- A small piece of skin at the front of a running robot's upper arm, just under the shoulder. It closes the gap between shoulder cover and arm cover.
- Datum: shoulder centre. X forward, Y outward, Z up, mm, with the arm hanging.
- Fixed to: a metal ring whose front face is at x = 14, with one M3 thread at y = 0, z = −39.5. Below z = −14 the ring's sides are flat, at y = ±24. The skin behind ends at the same plane.
- Shoulder cover: stays still while the arm rolls about X, 10° in and 120° out. In front of x = 15.5 it fills a Ø66 disc about that axis, and everything inward of y = 0 above z = 0.
- Arm cover below: starts at z = −49.4 and turns about Z. It is 62 wide, and its front is at x = 31.
- 100 a year, half for each arm.

What limits this piece is the arm's swing of 120°. Its upper edge is an arc of Ø69 about the roll axis, which keeps 1.5 mm from the cover's disc at every angle.

The sides stop at z = −22. With the arm fully out, the outer corner then stands at about 82° round the axis, just short of the shoulder cover's edge at 90°. If the sides ran up to the axis, they would hit it.

What remains is a chin about 17 mm deep and 58 wide. One screw holds it: a Ø9 post runs from the ring to the skin, with a 6.2 mm well that hides the M3 head over a 2 mm floor. The lower edge ends at z = −48.6 and leaves 0.8 mm to the turning arm cover.

With the screw alone, only friction would keep the piece from turning, and a knock that turned it 1.6° would put a lower corner, 29 mm out, on the arm cover. So two lips inside the skin, 1.8 mm thick, reach 3 mm back past x = 14 along the ring's flat sides, from z = −46 to −25, with 0.15 mm of play at each and no paint. They stop the piece at 0.8°, with the corner 0.4 mm down. Play in the screw's hole can add 0.2 mm, which leaves 0.2 of the 0.8 mm.

Sintering can put the 48.3 mm between the lips 0.3 mm out: they may jam on the ring, or have 0.6 mm of play in all, which lets the corner touch. So each piece is tried on a ring. Tight lips are filed; with more than 0.4 mm of play in all, both get 0.1 mm tape inside. At 0.4 mm the corner comes 0.75 mm down, the screw's play included, and just clears.

The skin alone is too soft to hold the lips: 1 N would spread its open ends by about 0.2 mm. A 2 mm web, flat on the ring's face, therefore ties them to each other and to the post. The lips pass about 0.5 mm inside the skin behind, if that has the same 2 mm wall.

The shape is symmetrical, so one part serves both arms. It is sintered in PA12 with a 2 mm wall and painted, as 100 a year won't carry a mould.

CAD program (build123d, mm):

```python
"""Arm head front."""

import math
from bisect import bisect
from dataclasses import dataclass
from functools import cache
from itertools import accumulate
from build123d import *

LEFT = 1
WALL = 2  # printed covers
ARM_ROWS = [(-212, -22, 17, -28, 27, 3.2), (-182, -26, 20, -30, 30, 3.4), (-155, -28, 26, -30, 30, 2.9), (-105, -31, 31, -31, 31, 2.4),
            (-60, -33, 31, -31, 31, 2.4), (-30, -42, 31, -31, 31, 2.8), (-4, -44, 28, -29, 29, 3.2)]
ARM_HEAD_D = 63
ARM_HEAD_X = -47
ARM_SEAM_Z = -49
POST_D, WELL_D, PILOT_D, POST_FLOOR, TIE_FLOOR = 9, 6.2, 2.3, 2, 2.5


@dataclass(frozen=True)
class Module:
    """A hollow joint module: Z runs from its open back to its output flange, and the cable notch lies at +X."""
    name: str
    family: str  # modules of one family share gears, bearing housing, flange and driver
    d: float
    pcd: float  # of tie and mounting screws
    screw: float
    ties: tuple
    mounts: tuple
    ears: tuple  # of the driver board
    bay: float  # room for plugs behind the board
    stator: tuple  # outside, air gap, rotor bore
    stack: float
    winding: float  # length over the end turns
    shield: float  # wall between motor and gears
    rotor_bearing: tuple  # bore, outside, width
    gears: tuple  # sun, ring, length
    faces: tuple  # tooth width of the first and the output stage
    bearing: tuple  # crossed rollers: bore, outside, width
    flange_d: float
    out_pcd: float
    out_screw: float
    outs: tuple
    tube: float
    magnet: tuple  # the output encoder's ring: outside, thickness
    torque: tuple  # motor: rated, peak, N m
    rpm: float
    grams: tuple  # stator, rotor, gear set, crossed rollers
    dowels: tuple = (105, 255)  # take the housing's torque, at the ring gear and at the link
    foot: tuple = ()  # mounting flange at the back: diameter, screw circle, thickness
    nose: float = 1  # height of the front pilot
    fins: tuple = ()  # where the cooling grooves in the housing start

    board = property(lambda m: m.bay + BOARD)
    motor = property(lambda m: m.board + ENCODER_GAP)
    stack_z = property(lambda m: m.motor + (m.winding - m.stack) / 2)
    hub_z = property(lambda m: m.motor + MAGNET)
    web = property(lambda m: m.motor + m.magnet[1] + MAGNET_GAP)
    boss = property(lambda m: m.web + HUB_WEB + 1)
    face = property(lambda m: m.motor + m.winding + 0.5 + m.shield)
    first_stage = property(lambda m: (m.face + SUN_COLLAR, m.face + SUN_COLLAR + m.faces[0]))
    output_stage = property(lambda m: (m.first_stage[1] + STAGE_GAP, m.first_stage[1] + STAGE_GAP + m.faces[1]))
    bearing_z = property(lambda m: m.face + m.gears[2])
    front = property(lambda m: m.bearing_z + m.bearing[2] + LIP)
    length = property(lambda m: m.front + FLANGE - LIP)
    gear_pilot = property(lambda m: m.pcd - 2 * m.screw - 0.5)
    pilot = property(lambda m: m.flange_d + 6)
    out_pilot = property(lambda m: m.tube + 3)
    mount_pcd = property(lambda m: m.foot[1] if m.foot else m.pcd)
    phases = property(lambda m: ring_of((m.stator[0] + m.stator[1]) / 2, PHASE_ANGLES))
    bridge = property(lambda m: (both(GAP_PAD[0] / 2), [m.phases[1][1] + y for y in both(GAP_PAD[1] / 2)]))  # the driver's power stage
    sensor_pins = property(lambda m: ring_of((m.stator[0] + m.stator[1]) / 2, SENSOR_ANGLES))
    key = property(lambda m: ring_of(m.stator[0] - STATOR_KEY[0] + 2 * STATOR_KEY[1], [m.ears[0] + KEY_ANGLE]))
    shoulders = property(lambda m: [(m.bearing[0] + m.bearing[1] + way * m.bearing[2]) / 2 for way in (-1, 1)])
    tube_bore = property(lambda m: m.tube - 2 * TUBE_WALL)
    ratio = property(lambda m: (1 + m.gears[1] / m.gears[0]) ** 2)  # two like planetary stages


BOARD = 1.6
ENCODER_GAP = 2
MAGNET = 1.5
HUB_WEB = 3
LIP = 1.5
FLANGE = 3
TUBE_WALL = 0.4
PHASE_ANGLES = (-26, -40, -54)
SENSOR_ANGLES = (-7, -14)
STATOR_KEY, KEY_ANGLE = (4.4, 0.9, 4), -18  # a half-round rib clocks the stator's pins to the driver: diameter, height, length
SUN_COLLAR = 0.6
STAGE_GAP = 1.9
MAGNET_GAP = 0.4
GAP_PAD = (26, 19, 1.5)
ARM_MODULE = Module("Small", "Arm", 54, 49.5, 2.5, (0, 90, 180, 270), (45, 135, 225, 315), (90, 270), 6.4, (45, 32, 24), 13, 20, 1.5,
                    (10, 15, 4), (10.5, 42, 11), (2, 4), (30, 41, 5), 34, 21, 4, (60, 180, 300), 7, (14, 2.5), (0.33, 1.05), 4800, (82, 38, 115, 20), dowels=(157.5, 202.5))
SHOULDER_FRONT_X = 9
ARM_RING = 5
CHIN_LIP_Y, CHIN_LIP_Z, CHIN_LIP = (24.15, 25.95), (-46, -25), 3  # beside the ring's flats at y = 24; the last is their reach past its face
CHIN_WEB_Y = 27  # ends within the skin
X, Y, Z = Vector(1, 0, 0), Vector(0, 1, 0), Vector(0, 0, 1)
CUT, KEEP = Mode.SUBTRACT, Mode.INTERSECT
FAR = 500


def across(axis, at):
    """The sketch plane square to an axis; its coordinates are the two other axes, in the order x, y, z."""
    return {"x": Plane.YZ.offset(at), "y": Plane.XZ.offset(-at), "z": Plane.XY.offset(at)}[axis]


def polygon(corners, grow=0):
    """A sketch through corners (u, v) or (u, v, radius)."""
    with BuildSketch() as sketch:
        with BuildLine():
            Polyline(*[c[:2] for c in corners], close=True)
        make_face()
        for u, v, radius in (c for c in corners if len(c) > 2):
            fillet(sketch.vertices().sort_by_distance((u, v, 0))[0], radius)
        if grow:
            offset(amount=grow, kind=Kind.INTERSECTION)
    face = sketch.face()
    return face if face.normal_at().Z > 0 else -face


def oblong(u, v, radius=0):
    """A rectangle over the spans u and v."""
    size = abs(u[1] - u[0]), abs(v[1] - v[0])
    with BuildSketch() as sketch:
        with Locations((sum(u) / 2, sum(v) / 2)):
            RectangleRounded(*size, radius) if radius else Rectangle(*size)
    return sketch.sketch


def discs(d, *centres):
    with BuildSketch() as sketch:
        with Locations(*(centres or [(0, 0)])):
            Circle(d / 2)
    return sketch.sketch


def blend(radius, *shapes):
    """One outline from several, with a cutter's radius in its inside corners."""
    with BuildSketch() as sketch:
        for shape in shapes:
            add(shape)
        face = sketch.face()
        hollow = [v for v in sketch.vertices() if sum(face.is_inside(Vector(v) + Vector(*p)) for p in ring_of(0.4, range(5, 360, 10))) > 18]
        if hollow and radius:
            fillet(hollow, radius)
    return sketch.sketch


def both(half):
    return -half, half


def ring_of(pcd, angles):
    return [(pcd / 2 * math.cos(math.radians(a)), pcd / 2 * math.sin(math.radians(a))) for a in angles]


def pad(axis, span, sketch, mode=Mode.ADD, at=Location()):
    """Extrudes a sketch over a span along an axis."""
    way = (at * Pos({"x": X, "y": Y, "z": Z}[axis])).position - at.position
    return extrude(at * (across(axis, min(span)) * sketch), abs(span[1] - span[0]), dir=way, mode=mode)


def turned(profile, mode=Mode.ADD, at=Location()):
    """Revolves a profile of (diameter, z) or (diameter, z, radius) about Z."""
    return revolve(at * (Plane.XZ * polygon([(d / 2, *rest) for d, *rest in profile])), Axis.Z.located(at), mode=mode)


def seat(at, axis, x_way=None, side=LEFT):
    """A place whose Z points along axis; on the right side, its mirror image."""
    flip = lambda v: Vector(Vector(v).X, side * Vector(v).Y, Vector(v).Z)
    x_way = x_way or (Y if abs(Vector(axis).X) > 0.9 else X)
    return Location(Plane(flip(at), flip(x_way), flip(axis)))


def main_solid(builder):
    """Drops the offcuts that trimming leaves."""
    return builder.solids().sort_by(SortBy.VOLUME)[-1]


def section(u0, u1, v0, v1, front, back):
    """A rounded outline over two spans, with a fullness for each half."""
    u, v, edges = (u0 + u1) / 2, (v0 + v1) / 2, []
    for deep, power in ((u1 - u, front), (u0 - u, back)):
        turns = [k * math.pi / 400 for k in range(401)]
        fine = [Vector(u + deep * (math.sin(t) ** (2 / power) if 0 < k < 400 else 0), v + (v1 - v) * math.copysign(abs(math.cos(t)) ** (2 / power), math.cos(t)))
                for k, t in enumerate(turns)]
        run = [0, *accumulate((b - a).length for a, b in zip(fine, fine[1:]))]
        spots = [(bisect(run, s := run[-1] * k / 12) - 1, s) for k in range(1, 12)]
        points = [fine[0], *(fine[i] + (fine[i + 1] - fine[i]) * ((s - run[i]) / (run[i + 1] - run[i])) for i, s in spots), fine[-1]]
        ways = [Vector(math.copysign(run[-1] / 12, way * deep), 0) for way in (1, -1)]
        edges.append(Edge.make_spline(points, ways, parameters=list(range(13)), scale=False))
    return Wire(edges)


def even(rows, count=22):
    """Rows at even steps, on curves that pass through the given ones and never overshoot them."""
    steps = [math.hypot(b[0] - a[0], max(abs(v - u) for u, v in zip(a[1:5], b[1:5]))) for a, b in zip(rows, rows[1:])]
    rates = [[(v - u) / h for u, v in zip(a, b)] for a, b, h in zip(rows, rows[1:], steps)]
    slopes = [rates[0], *([2 * p * q / (p + q) if p * q > 0 else 0 for p, q in zip(a, b)] for a, b in zip(rates, rates[1:])), rates[-1]]
    for i in range(count):
        s, k = i * sum(steps) / (count - 1), 0
        while k < len(steps) - 1 and s > steps[k]:
            s, k = s - steps[k], k + 1
        t, h = s / steps[k], steps[k]
        yield [(1 + 2 * t) * (1 - t) ** 2 * a + t * (1 - t) ** 2 * h * p + t * t * (3 - 2 * t) * b + t * t * (t - 1) * h * q
               for a, b, p, q in zip(rows[k], rows[k + 1], slopes[k], slopes[k + 1])]


@cache
def lofted(rows, wall, axis):
    rows = list(even([(*r[:5], *(r[5] if isinstance(r[5], tuple) else (r[5], r[5]))) for r in rows]))
    wires = []
    for k, row in enumerate(rows):
        a, b = rows[max(k - 1, 0)], rows[min(k + 1, len(rows) - 1)]
        spans = [row[i] + wall * math.hypot(1, (b[i] - a[i]) / (b[0] - a[0])) * (1 if i % 2 else -1) for i in range(1, 5)]
        past = 0.5 * bool(wall) * ((k == len(rows) - 1) - (k == 0))
        if min(spans[1] - spans[0], spans[3] - spans[2]) > 4:
            wires.append(across(axis, row[0] + past) * section(*spans, *row[5:]))
    return Solid.make_loft(wires)


def body(rows, wall=0, axis="z"):
    """A smooth solid through rows; with wall, the room inside it, which runs out at open ends and stops short of domed ones."""
    return lofted(tuple(rows), wall, axis)


def spots(centres, z=0, at=Location(), flip=False):
    """Places for holes and screws on a plane; Z points out of each hole's mouth."""
    return [at * Pos(x, y, z) * Rot(180 * flip, 0, 0) for x, y in centres]


def bore(places, d, depth, above=0, mode=CUT):
    with Locations(*[place * Pos(0, 0, above) for place in places]):
        Cylinder(d / 2, depth + above, align=(Align.CENTER, Align.CENTER, Align.MAX), mode=mode)


ON_X = seat((0, 0, 0), X)


def drum(d, span, wall, edge=0):
    """The profile of a barrel, or of the room in it; edge rounds its first end."""
    low, high = span[0] + wall, span[1] - wall
    return [(0, low), (d - 2 * wall, low, edge - wall) if edge > wall else (d - 2 * wall, low), (d - 2 * wall, high), (0, high)]


def raised(places, by):
    return [place * Pos(0, 0, by) for place in places]


def hollow(form, posts=(), seam_ties=(), wall=WALL, reach=70):
    """A cover from its form: the room is left out, but for posts and tie bosses, and these are bored from outside."""
    with BuildPart() as room:
        add(form(wall))
        if posts:
            bore(posts, POST_D, 0, reach)
        if seam_ties:
            bore(seam_ties, POST_D, reach, reach)
    with BuildPart() as shell:
        add(form(0))
        add(room.part, mode=CUT)
        if posts or seam_ties:
            bore(raised(posts, POST_FLOOR) + raised(seam_ties, TIE_FLOOR), WELL_D, 0, reach)
            bore([*posts, *seam_ties], 3.4, 0, TIE_FLOOR)
        if seam_ties:
            bore(seam_ties, PILOT_D, 8)
    return shell.part


def cut_from(shell, axis, span):
    """The part of a cover that lies in a span along an axis."""
    with BuildPart() as part:
        add(shell)
        pad(axis, span, oblong(both(FAR), both(FAR)), KEEP)
    return main_solid(part)


SHOULDER_ROLL_AT = seat((SHOULDER_FRONT_X - ARM_MODULE.front, 0, 0), X, -Z)
ARM_CHIN_POSTS = [seat((SHOULDER_FRONT_X + ARM_RING, 0, -39.5), X)]


def cap_posts(m):
    return spots(ring_of(m.pcd, m.mounts[::2]), flip=True)


def arm_head_form(wall):
    with BuildPart() as form:
        add(body(ARM_ROWS, wall))
        turned(drum(ARM_HEAD_D, (ARM_HEAD_X, 50), wall, 7), at=ON_X)
    return form.part


ARM_HEAD_POSTS = [SHOULDER_ROLL_AT * place for place in cap_posts(ARM_MODULE)]


@cache
def arm_head_shell():
    """The upper arm above its seam; it is the roll module's lid too."""
    with BuildPart() as shell:
        add(cut_from(hollow(arm_head_form, ARM_HEAD_POSTS + ARM_CHIN_POSTS), "z", (ARM_SEAM_Z + 0.4, FAR)))
        pad("x", (SHOULDER_FRONT_X + ARM_RING, FAR), blend(0, discs(ARM_HEAD_D + 6), oblong(both(FAR), (-22, FAR))), CUT)
    return shell.part


def make_arm_head_front():
    """Two lips clasp the ring's sides and keep the cover from turning on its screw; a web on the ring's face ties them to the post."""
    face = SHOULDER_FRONT_X + ARM_RING
    with BuildPart() as front:
        pad("x", (face, face + WALL), oblong(both(CHIN_WEB_Y), CHIN_LIP_Z))
        pad("x", (face, face + WALL), discs(ARM_HEAD_D + 6), CUT)
        bore(ARM_CHIN_POSTS, POST_D - 1, 0, WALL)  # the post fills it
        for side in both(1):
            pad("x", (face - CHIN_LIP, face + WALL), oblong([side * y for y in CHIN_LIP_Y], CHIN_LIP_Z))
        add(cut_from(arm_head_shell(), "x", (face, FAR)))
    return front.part


result = make_arm_head_front(*())
```
